Two columns of battery cells stand on this part, which passes their weight to the base and closes the loop of force that squeezes them: 6.4 kN down on each column once the cells have swollen, weight included, held by walls that pull up on both sides of it. Measured from the plane of the cells' front rails, the centreline and the columns' underside, which a separator and a pad put 2.6 mm below the lowest cells, the columns reach 207 mm back, the 12 mm thick walls have their cell-side faces at ±12 and ±188.4 mm, and each rail needs two M4 threads in that front plane, at 81.7 and 117.7 mm to its side and 16 mm down. Below, with their tops 24 mm down, lie two base plates 370 mm long and 60 mm wide, centred 8.6 and 191.6 mm back; the cabinet stands in dry rooms, and 2,000 are built a year.

Between two walls the clear span is 176.4 mm, so a column bends the deck with 6,420 × 176.4 / 8 = 142 N·m. A flat 4 mm plate, 207 mm deep, has a section modulus of 552 mm³ and would see 256 MPa, above the 235 MPa at which S235 yields. Folded down front and back to a channel 24 mm high, it has about 1,150 mm³ through a threaded hole, and the stress falls to about 123 MPa.

The same flanges stand on the two base plates, so the weight goes straight down. The front one lies in the rails' plane and takes their four M4 threads; its 4 mm give one diameter of thread.

The deck is 424.8 mm wide, which leaves 12 mm outside the outer walls for their welds. It is laser cut and folded, then drilled and tapped, welded to the walls and the base plates, and only then powder coated, with the threads masked.

CAD program (build123d, mm):

```python
"""Deck, drawn upside down: z = 0 is the face that the columns stand on, and z points down. The rails' plane is y = -103.55, the centreline x = 0."""

from build123d import *

CELL_L = 173.9
CELL_T = 71.7
CELL_H = 204.6
POLE_PITCH = 123
LINER = 0.5
BAY_PLAY = 1.5
PAD_FITTED = 2.1
PITCH = CELL_T + LINER + 2 * PAD_FITTED
INNER_X, COLUMN_X, OUTER_X = (PITCH / 2 + k * POLE_PITCH / 2 for k in range(3))  # a cell's inner post, middle and outer post, from the centreline
WALL_W = 12
WALL_X = WALL_W + CELL_L + 2 * LINER + BAY_PLAY
DECK_T = 4
DECK_H = 24
DECK_W = 2 * (WALL_X + 2 * WALL_W)
BAY_D = CELL_H + 2 * LINER + BAY_PLAY
RAIL_SCREW_X = 18
RAIL_SCREW_Z = 16
RAIL_THREADS = [(side * COLUMN_X + i * RAIL_SCREW_X, -BAY_D / 2, RAIL_SCREW_Z) for side in (-1, 1) for i in (-1, 1)]


def folded(points, t, r=None):
    """Section of a folded sheet: the metal lies left of the line through the points; r is the inside radius."""
    corners = [Vector(p) for p in points]
    with BuildSketch() as section:
        with BuildLine():
            Polyline(corners)
            offset(amount=t, side=Side.LEFT, kind=Kind.INTERSECTION)
        make_face()
        for a, b, c in zip(corners, corners[1:], corners[2:]):
            outside = (b - a).cross(c - b).Z > 0
            near, far = section.vertices().sort_by_distance(b)[:2]
            for vertex, more in ((near, outside), (far, not outside)):
                fillet(section.vertices().sort_by_distance(vertex)[0], (r or t) + t * more)
    return section.sketch


def channel(width, height, t):
    return folded([(-width / 2, height), (-width / 2, 0), (width / 2, 0), (width / 2, height)], t)


def front(x, y, z):
    return Location((x, y, z), (90, 0, 0))


t = DECK_T

with BuildPart() as plate:
    with BuildSketch(Plane.YZ):
        add(channel(BAY_D, DECK_H, t))
    extrude(amount=DECK_W / 2, both=True)
    with Locations([front(*point) for point in RAIL_THREADS]):
        Hole(4 / 2, t)

result = plate.part
```
